This part closes the rear of the motor's housing and carries the rear bearing. Datum: the joint face with the housing; the shaft's output end is forward. Seen from there, angles run counterclockwise from the right, and so do places aside.

Forward of it: the housing has a 54 H7 bore with a 54 x 1 O-ring at its mouth. The 26 x 8 bearing's front face lies at 7.5, with a wave washer behind it that works at 1.4 height. A winding board, 51 outside and 32.6 in the bore, lies from 1.6 to 3.2, and its solder tips reach back to 0.8. The shaft's 14 mm encoder hub turns behind the bearing.

Rearward: a 38 mm encoder board rests at 14.5, on two M3 screws 29 apart on the 45° line, with an edge notch at radius 18.2, −20°. An encoder cover seals on a gasket squeezed to 0.8; its 49 mm round room opens into a 20 mm wide arm on each side, so round wall is left only toward the corners.

On each side an M3 screw (26.8 out, −16 aside) holds this part, and an M2.5 (27.4, 16.6; top 26.5, 15.4) passes through. Bearing load 124 N, spring 40 N. 20,000 yearly.

One piece has to centre a bearing, hold a circuit board and form a sealing face, which suits an A380 die casting. The 54 mm spigot, joint face and 26 mm bearing seat are turned in one chucking, so the bearing runs true to the housing bore.

The plate is 4.5 mm thick. To save length, the bearing sits in a 29.6 mm boss that reaches forward through the winding board's 32.6 mm bore, with about 1.3 mm of air around it. Between boss and spigot a trough leaves a 3 mm web and keeps metal away from the solder tips. The seat is 9.4 mm deep: 8 for the bearing and 1.4 for the washer. A 17 mm hole passes the hub.

On the rear, two 10 mm posts are milled level and tapped for the board. A third, thinner post enters the board's notch, so it fits one way only. Four lugs centre gasket and cover, and four 0.8 mm pads stop the cover, so the gasket's squeeze does not depend on screw torque.

CAD program (build123d, mm):

```python
"""Rear shield."""

import math
from functools import cache
from build123d import *

FRAME = 60
HOUSING_L = 55
LOBE = 19.2  # half the width of a side face
RELIEF = 24.2  # where a ledge meets the corner's slanted face
EDGE_R = 0.8
SCREW_OUT, SCREW_ASIDE = 26.8, 16  # the middle of a lobe; the lobes take the shield's and the cover's screws in turn
COVER_SCREW = (27.4, 16.6)  # out and aside
TOP_SCREW = (26.5, 15.4)  # the top one stands further in, so that shield, gasket and cover fit one way only
STOCK = 0.5  # on machined faces
DRAFT = 3
SKIN_DRAFT = 1.5
CAST_R = 0.8
LEAD_IN = 0.4
M25_CLEAR = 2.9
M3, M3_DRILL, M3_CLEAR = 3, 2.5, 3.4
CHIP_ROOM = 1.5  # drilled beyond a blind thread
STATOR_D = 54
BOARD_T = 1.6
SHIELD_T = 4.5
SPIGOT_H, SPIGOT_BORE, SPIGOT_PLAY = 3, 51.8, 0.01  # h6 in the housing's H7 bore: it centres the rear bearing
SHIELD_WEB = 3
REAR_D = 26
REAR_W = 8
REAR_BEARING_AT = 47.5
REAR_BOSS_D = 29.6
WASHER_H = 1.4
WASHER_AT = REAR_BEARING_AT + REAR_W + WASHER_H
SHIELD_HOLE = 17
POST_D, POST_H, POST_PITCH, POST_ANGLE, POST_THREAD = 6.4, 10, 29, 45, 6
KEY_POST_D = 3
KEY_POST_R = 18.2
KEY_POST_ANGLE = -20
KEY_POST_H = POST_H + BOARD_T + 0.4
LUG_H, LUG_T, LUG_PLAY = 2, 2, 0.15  # they centre gasket and cover
GASKET_FITTED = 0.8
PAD_D = 4
PAD_R = 26
ROOM_D, ROOM_ARM = 49, 20
UP = (Align.CENTER, Align.CENTER, Align.MIN)
DOWN = (Align.CENTER, Align.CENTER, Align.MAX)


def lean(height, degrees):
    """How far a drafted wall leans over its height."""
    return height * math.tan(math.radians(degrees))


def turned(x, y, degrees):
    c, s = math.cos(math.radians(degrees)), math.sin(math.radians(degrees))
    return (x * c - y * s, x * s + y * c)


def around(points, count):
    """The points, repeated evenly round the axis, with their corner radii."""
    return [(*turned(x, y, 360 * k / count), *radius) for k in range(count) for x, y, *radius in points]


def oblong(x0, x1, y0, y1, *radius):
    return [(x0, y0, *radius), (x1, y0, *radius), (x1, y1, *radius), (x0, y1, *radius)]


def centred(width, length, *radius):
    return oblong(-width / 2, width / 2, -length / 2, length / 2, *radius)


def face_of(points):
    clockwise = sum(a[0] * b[1] - b[0] * a[1] for a, b in zip(points, [*points[1:], points[0]])) < 0
    face = Face(Wire.make_polygon([p[:2] for p in (points[::-1] if clockwise else points)]))
    for radius in sorted({p[2] for p in points if len(p) > 2}):
        corners = [Vector(p[:2]) for p in points if p[2:] == (radius,)]
        face = face.fillet_2d(radius, [v for v in face.vertices() if any((Vector(v) - c).length < 1e-6 for c in corners)])
    return face


class Outline(BaseSketchObject):
    """A polygon through (x, y) or (x, y, corner radius)."""

    def __init__(self, points, mode=Mode.ADD):
        super().__init__(face_of(points), mode=mode)


class Drafted(BasePartObject):
    """An outline extruded from z = start to z = end, with its walls leaning in by the draft angle."""

    def __init__(self, points, start, end, angle, mode=Mode.ADD):
        prism = Solid.extrude_taper(face_of(points), (0, 0, abs(end - start)), angle)
        super().__init__(Pos(0, 0, start) * (prism if end > start else prism.mirror(Plane.XY)), mode=mode)


def body_outline(scoop=0):
    side, lobe, relief = FRAME / 2, LOBE - scoop, RELIEF - scoop / 2
    root = lobe + lean(side - relief, DRAFT)
    return around([(side, lobe, EDGE_R), (relief, root, EDGE_R), (root, relief, EDGE_R), (lobe, side, EDGE_R)], 4)


SHIELD_SCREWS = around([(SCREW_OUT, -SCREW_ASIDE)], 4)
COVER_SCREWS = [turned(*(TOP_SCREW if angle == 90 else COVER_SCREW), angle) for angle in (0, 90, 180, 270)]
POSTS = around([turned(POST_PITCH / 2, 0, POST_ANGLE)], 2)
KEY_POST = turned(KEY_POST_R, 0, KEY_POST_ANGLE)
PADS = around([turned(PAD_R, 0, 45)], 4)


@cache
def shield_casting():
    """Its origin lies on the axis, on the face that meets the housing. z points forward, into the housing, and y up; places rearward are negative."""
    boss, boss_h, floor, web = REAR_BOSS_D / 2, HOUSING_L - REAR_BEARING_AT, HOUSING_L - WASHER_AT + STOCK, SHIELD_WEB - SHIELD_T
    seat, spigot, lug, back = (REAR_D - STOCK) / 2, STATOR_D / 2 + STOCK, ROOM_D / 2 - LUG_PLAY, -SHIELD_T
    with BuildPart() as casting:
        Drafted(body_outline(), STOCK, back, SKIN_DRAFT)
        # Spigot and bearing boss, with a trough between them
        with Locations((0, 0, web - 1)):
            Cylinder(SPIGOT_BORE / 2, SHIELD_T, align=UP, mode=Mode.SUBTRACT)
        with BuildSketch(Plane.XZ):
            Outline([(0, web - 1), (spigot + 1.5, web - 1), (spigot + 1.5, STOCK), (spigot + lean(SPIGOT_H, DRAFT), STOCK, CAST_R), (spigot, SPIGOT_H), (SPIGOT_BORE / 2, SPIGOT_H),
                     (SPIGOT_BORE / 2 - lean(SPIGOT_H - web, DRAFT), web, 1.5), (boss + lean(boss_h - web, SKIN_DRAFT), web, 1.5), (boss, boss_h), (0, boss_h)])
        revolve(axis=Axis.Z)
        with BuildSketch(Plane.XZ):
            Outline([(0, boss_h), (seat, boss_h), (seat - lean(boss_h - floor, DRAFT), floor, CAST_R), (SHIELD_HOLE / 2 + lean(floor - back, DRAFT), floor), (SHIELD_HOLE / 2, back), (0, back)])
        revolve(axis=Axis.Z, mode=Mode.SUBTRACT)
        # Four lugs and four pads for the cover, and two posts and a key post for the encoder board
        with BuildPart():
            with BuildSketch(Plane.XZ):
                Outline([(lug - LUG_T, back), (lug, back), (lug - lean(LUG_H, DRAFT), back - LUG_H + LEAD_IN), (lug - LEAD_IN, back - LUG_H), (lug - LUG_T + lean(LUG_H, DRAFT), back - LUG_H)])
            revolve(axis=Axis.Z)
            with PolarLocations(0, 2, angular_range=180):
                Drafted(centred(FRAME, ROOM_ARM), back - LUG_H, back, DRAFT, mode=Mode.SUBTRACT)
        with Locations(*[(x, y, back) for x, y in PADS]):
            Cone(PAD_D / 2 - lean(GASKET_FITTED, DRAFT), PAD_D / 2, GASKET_FITTED, align=DOWN)
        with Locations(*[(x, y, back) for x, y in POSTS]):
            Cone(POST_D / 2, POST_D / 2 + lean(POST_H + STOCK, DRAFT), POST_H + STOCK, align=DOWN)
        fillet(casting.edges(Select.LAST).group_by(Axis.Z)[-1], CAST_R)
        with Locations((*KEY_POST, back)):
            Cone(KEY_POST_D / 2, KEY_POST_D / 2 + lean(KEY_POST_H, DRAFT), KEY_POST_H, align=DOWN)
        ends = casting.edges(Select.LAST).group_by(Axis.Z)
        fillet(ends[0] + ends[-1], LEAD_IN)
    return casting.part


@cache
def make_shield():
    spigot, seat, boss_h, floor, c = (STATOR_D - SPIGOT_PLAY) / 2, REAR_D / 2, HOUSING_L - REAR_BEARING_AT, HOUSING_L - WASHER_AT, LEAD_IN
    with BuildPart() as shield:
        add(shield_casting())
        with BuildSketch(Plane.XZ):  # joint face, spigot and bearing seat
            Outline([(FRAME, 0), (spigot, 0), (spigot, SPIGOT_H - c), (spigot - c - 1, SPIGOT_H + 1), (FRAME, SPIGOT_H + 1)])
            Outline([(0, floor), (seat, floor), (seat, boss_h - c), (seat + c + 1, boss_h + 1), (0, boss_h + 1)])
        revolve(axis=Axis.Z, mode=Mode.SUBTRACT)
        with Locations(*SHIELD_SCREWS):
            Cylinder(M3_CLEAR / 2, SHIELD_T, align=DOWN, mode=Mode.SUBTRACT)
        with Locations(*COVER_SCREWS):
            Cylinder(M25_CLEAR / 2, SHIELD_T, align=DOWN, mode=Mode.SUBTRACT)
        with Locations(*[(x, y, -SHIELD_T - POST_H) for x, y in POSTS]):
            Cylinder(POST_D, 2 * STOCK, align=DOWN, mode=Mode.SUBTRACT)
            Cylinder(M3 / 2, POST_THREAD, align=UP, mode=Mode.SUBTRACT)
            Cylinder(M3_DRILL / 2, POST_THREAD + CHIP_ROOM, align=UP, mode=Mode.SUBTRACT)
    return shield.part


result = make_shield()
```
